This member ties together the two chassis legs of a small three-wheeled crane, ahead of its lifting column. Measured from the floor under the column (x forward, y left), the legs' inner faces stand at y = ±290 and run from 90 to 170 mm high; two upright 10 mm plates, centred at y = ±100, end at x = 310 over the same height, and each can press down on the member with 18 kN when a front wheel carries its most. Everything is welded, the space ahead is free as far as the wheel forks at x = 685, and 30 are needed a year.

The member is a short beam between the legs, loaded 190 mm in from each end. With both plates at 18 kN the bending moment is 18 × 0.19 = 3.4 kN m.

I use S355 rectangular tube, 60 wide and 80 high with 8 mm walls. Its section modulus is about 36 cm³, so the stress is about 95 MPa. The 80 mm height matches the legs and the plates. The legs are the same tube, with corners rounded to 12 mm, so each joint meets flat over the middle 56 mm. Two fillets there with a 5 mm throat carry 18 kN at 32 MPa, and weld fills the flared gaps above and below. The closed section also resists the twist when one wheel is loaded more than the other.

It is sawn square to 580 mm, the distance between the legs. It needs no holes or end plates, since the legs' side walls close both ends.

The model, in FreeCAD:

```python
"""Cross member, drawn on end: x is forward, y is up, and z runs from the left leg's inner face to the right leg's.

The origin is the middle of the tube's left end, in the crane at x = 340, y = 290 and 130 above the floor.
"""

import FreeCAD as App
import Part
from FreeCAD import Vector

HALF = 350
LEG = (60, 80, 8, 12)  # hollow section: width, height, wall, outer corner radius
INSIDE = HALF - LEG[0]


def oblong(w, h, radius, length):
    """A bar along z, centred on the origin in x and y, with its long edges rounded."""
    bar = Part.makeBox(w, h, length, Vector(-w / 2, -h / 2, 0))
    return bar.makeFillet(radius, [e for e in bar.Edges if e.BoundBox.ZLength > length / 2])


def hollow(section, length):
    w, h, wall, r = section
    return oblong(w, h, r, length).cut(oblong(w - 2 * wall, h - 2 * wall, r - wall, length))


result = hollow(LEG, 2 * INSIDE)
Part.show(result)
```
